Background: a hand lever moves a grinder's table through a gear on a shaft. This part lies between them. It must turn that shaft twice as far as the lever and let the lever be reset in steps of 30°.

Positions run outward from a fixed flange's face, on the lever's axis.
- Fixed journal: 65.9 diameter, 0 to 34, with a groove 6.4 wide and 58 at its root, centred at 17, to keep the part on.
- Driven gear: 20 teeth, module 1.5, 20° pressure angle, from 34.1 to 50.1. Its axis is parallel, 15 mm off.
- Lever hub: 86.1 bore from 31 to its floor at 55. Two M5 screws in it, at 38, reach in to radius 41 and must keep it on while it turns.
- The hub's 6 mm index pin, at radius 36.5, reaches in to 49.
- Torque: 40 N at 305 mm. Slow swinging, oiled by hand, some grit.
- Yearly need: 60.

Twice the turn in the same direction, with axes only 15 mm apart, means an internal gear: 40 teeth of module 1.5 around the 20.

It is turned from thick C45 tube, with a 66 bore for the journal behind the teeth. That bore is larger than the tooth roots at 63.75, so a wire can run straight through and cut the teeth, with no blind end for a shaper.

The teeth are 0.8 module high inside the pitch circle. At full height their tips would lie at radius 28.5 and foul the small gear, whose flanks allow no less than 28.65. These lie at 28.8.

The torque is 40 x 0.305 = 12.2 N m, or 407 N at the teeth.

Twelve reamed 6 mm holes in the face, 7 deep, give the 30° steps. A groove 5.2 wide, 81 at its root, takes the hub's screws, and an M6 screw points into the journal's groove. The outside is 86 under the hub. Blackening resists rust.

The model, in FreeCAD:

```python
"""Ring gear. z runs outward on the lever's axis, and the fixed flange's face lies at z = 106."""

import math
import FreeCAD as App
import Part
from FreeCAD import Vector

Y, Z, ORIGIN = Vector(0, 1, 0), Vector(0, 0, 1), Vector(0, 0, 0)
STOCK = 3
MODULE = 1.5
PRESSURE_ANGLE = 20
LEVER_X = 172
RING_TEETH = 40
RING_ADDENDUM = 0.8
QUILL_XS = (80, 140)
HUB_D = 86
HUB_T = 22
QUILL_FLANGE = (78, 106)
RING_JOURNAL_D = 66
RING_GROOVE = (123, 6.4, 58)
LEVER_SKIRT_X = 137
LEVER_GROOVE = (144, 5.2, 81)
LEVER_STEPS = 12
LEVER_INDEX_R = 36.5
PLUNGER_PIN = (6, 6)


def polar(r, degrees):
    return r * math.cos(math.radians(degrees)), r * math.sin(math.radians(degrees))


def oblong(us, vs):
    return [(us[0], vs[0]), (us[1], vs[0]), (us[1], vs[1]), (us[0], vs[1])]


def turned(profile):
    """A closed outline of (r, z) revolved about Z."""
    points = [Vector(r, 0, z) for r, z in profile]
    return Part.Face(Part.makePolygon(points + points[:1])).revolve(ORIGIN, Z, 360)


def drill(d, places, way, depth):
    return [Part.makeCylinder(d / 2, depth, p, way) for p in places]


def both(half, middle=0):
    return middle - half, middle + half


def gear(teeth, width, depth, shift, backlash):
    """Involute teeth, as a hob cuts them; shift, in modules, holds the hob off, and the first tooth lies on x."""
    pitch, angle = MODULE * teeth / 2, math.radians(PRESSURE_ANGLE)
    base, root = pitch * math.cos(angle), pitch + (shift - 1.25) * MODULE
    tip = root + depth

    def half_tooth(r):
        involute = [math.tan(a) - a for a in (angle, math.acos(min(1, base / r)))]
        return 90 / teeth + math.degrees(involute[0] - involute[1] + (shift * MODULE * math.tan(angle) - backlash / 2) / pitch)

    def flank(k, side):
        return [Vector(*polar(r, 360 * k / teeth + side * half_tooth(r)), 0) for r in (root, (root + tip) / 2, tip)]

    edges = []
    for k in range(teeth):
        rising, falling, following = flank(k, -1), flank(k, 1), flank((k + 1) % teeth, -1)
        edges += [
            Part.Arc(*rising).toShape(),
            Part.LineSegment(rising[2], falling[2]).toShape(),
            Part.Arc(*reversed(falling)).toShape(),
            Part.LineSegment(falling[0], following[0]).toShape(),
        ]
    return Part.Face(Part.Wire(edges)).extrude(Z * width)


HUB_SCREW = (6, 12, 10)  # diameter, length, head; its point runs in the fixed journal's groove
HUB_SCREW_PLACE = Vector(0, 1.5 - HUB_D / 2, RING_GROOVE[0])
BACKLASH = 0.08
RING_XS = (QUILL_FLANGE[1] + 0.1, QUILL_XS[1] + 0.5, LEVER_X - HUB_T / 2 - 0.5)  # its back, the start of its teeth, and its face
RING_SHOULDER = LEVER_SKIRT_X - 0.5

(back, teeth, face), r, shift = RING_XS, RING_JOURNAL_D / 2, 1.25 - RING_ADDENDUM
gaps = gear(RING_TEETH, face - teeth, (RING_ADDENDUM + 1.25) * MODULE, shift, 2 * shift * MODULE * math.tan(math.radians(PRESSURE_ANGLE)) - BACKLASH)

ring = turned([
    (r, back + 0.5), (r + 0.5, back),
    (HUB_D / 2 - 2, back), (HUB_D / 2 - 1, back + 1),
    (HUB_D / 2 - 1, RING_SHOULDER - 1), (HUB_D / 2, RING_SHOULDER),
    (HUB_D / 2, face - 0.5), (HUB_D / 2 - 0.5, face),
    (0, face), (0, teeth), (r, teeth),
])
ring = ring.cut(turned(oblong((LEVER_GROOVE[2] / 2, HUB_D), both(LEVER_GROOVE[1] / 2, LEVER_GROOVE[0]))))
ring = ring.cut(gaps.translated(Vector(0, 0, teeth)))
ring = ring.cut(drill(PLUNGER_PIN[0], [Vector(*polar(LEVER_INDEX_R, 360 * k / LEVER_STEPS), face) for k in range(LEVER_STEPS)], -Z, PLUNGER_PIN[1] + 1))
ring = ring.cut(drill(HUB_SCREW[0], [HUB_SCREW_PLACE], Y, HUB_SCREW[1] + 3))
ring = ring.cut(drill(math.ceil(HUB_SCREW[2] + 1), [HUB_SCREW_PLACE], -Y, STOCK))

result = ring.removeSplitter()
Part.show(result)
```
